A drive tray's handle swings 55 degrees on this pin. Heights are in mm from the tray's mid-height, along the pin's axis.

At each end the pin passes two steel sheets, each 0.91 thick, lying on each other from 11.83 to 13.65. The upper pair has 2.0 holes, countersunk to 2.8 at the outside; the lower pair has 2.6 holes, countersunk to 3.7. On the outside of each pair lies a shielding foil, 0.1 thick, with a 3.0 hole above and a 3.9 hole below. Between the pairs it carries the handle's two hubs, bored 2.6, and a torsion spring 3.1 wide inside.

Nothing may stand beyond ±13.8, because the next tray slides past. The pin is pushed in from below as the last part of the handle, and then has to be secured from above. Securing it must not squeeze the sheets onto the hubs, which have only 0.2 of end play on each side. The worst load is 136 N across each end. The tray is opened a few times a year in dry indoor air. Output: 200,000 pins a year.

Setting the end is the difficult part: a plain riveted pin would draw the sheets together and bind the handle. This pin therefore has a shoulder. Its 2.5 mm body ends at 11.83 mm, against the inside of the upper sheets, and only a 1.9 mm tail goes through them. The tail is flared into the 2.8 mm countersink, so the sheets are clamped between flare and shoulder and the distance to the hubs stays.

The tail's end is hollow, with a 1.1 mm bore, so it flares with little force. The bore stops short of the shoulder, where the section is solid: 136 N on 2.8 mm² gives 48 MPa in shear. The hollow part, 1.9 mm², sees at most 72 MPa.

Below, a 3.7 mm countersunk head fills its seat and ends at 13.75 mm, within the limit. The pin is cold headed from soft C10C steel, which suits both the head and the flare, and has a zinc coat against rust.

CAD program (OpenSCAD, mm):

```openscad
// Pivot pin. Flush at both ends. Its hollow tail is flared against a shoulder, so setting it doesn't close the ears on the handle.

$fn = 96;

HALF_H = 13.75;
T = 0.91;
FOIL = 0.1;
PLATE_Z = HALF_H - FOIL;
TAB_Z = PLATE_Z - T;
SEAT_Z = PLATE_Z - 2 * T;
PIN_D = 2.5;
PIN_TAIL = 1.9;
PIN_BORE = 1.1;
PIN_HEAD = 3.7;
PIN_FLARE = 2.8;
PIVOT_PIN = [
    [0, -HALF_H],
    [PIN_HEAD / 2, -HALF_H],
    [PIN_HEAD / 2, -PLATE_Z],
    [PIN_D / 2, (PIN_HEAD - PIN_D) / 2 - PLATE_Z],
    [PIN_D / 2, SEAT_Z],
    [PIN_TAIL / 2, SEAT_Z],
    [PIN_TAIL / 2, PLATE_Z - (PIN_FLARE - PIN_TAIL) / 2],
    [PIN_FLARE / 2, PLATE_Z],
    [0.9, PLATE_Z],
    [PIN_BORE / 2, PLATE_Z - 0.4],
    [PIN_BORE / 2, TAB_Z - 0.2],
    [0, TAB_Z - 0.4]
];

rotate_extrude()
    polygon(PIVOT_PIN);
```
